- Covers a round service opening in the hollow cast arm of a tilting work table.
- The opening is 216 mm across. Behind it are the arm's mounting screws and moving cables.
- Around it lies a flat machined face, 270 mm across on the same centre. Where the arm runs on towards the table, its wall stands up to 6 mm proud of this face, cut back to 274 mm across.
- That face has four M6 threads, 11 mm deep, on a 240 mm circle at 45 degrees to the arm's main axes.
- The arm turns right over, so the cover must hold in any position.
- Laser cutting nearby throws hot spatter and metal dust. There is no pressure and no structural load.
- It comes off only for service.
- 60 needed per year.

Hot spatter rules out a thin plastic cover, and with no load to carry a flat steel disc is enough. It is laser cut from 3 mm S235 sheet, tumbled to take off the sharp edges, and painted.

At 260 mm across it laps the opening by 22 mm all round. It also stays 5 mm inside the edge of the machined face and 7 mm clear of the arm's wall, so it beds flat even if slightly off centre. Four 6.6 mm holes on the 240 mm circle match the threads and leave 6.7 mm of metal to the rim. An M6 x 12 screw through 3 mm of sheet engages 9 mm of thread.

The disc weighs about 1.2 kg, so one person can hold it with one hand while starting the screws. It has no fold or handle.

The part in OpenSCAD (millimetres):

```openscad
// Swing hatch.

$fn = 96;

CLEARANCE = 6.6; // M6
HATCH = 260;
HATCH_CIRCLE = 240;
THICKNESS = 3;
eps = 0.01;

difference() {
    cylinder(d = HATCH, h = THICKNESS, $fn = 360);
    for (a = [45 : 90 : 315])
        rotate([0, 0, a])
            translate([HATCH_CIRCLE / 2, 0, -eps])
                cylinder(d = CLEARANCE, h = THICKNESS + 2 * eps);
}
```
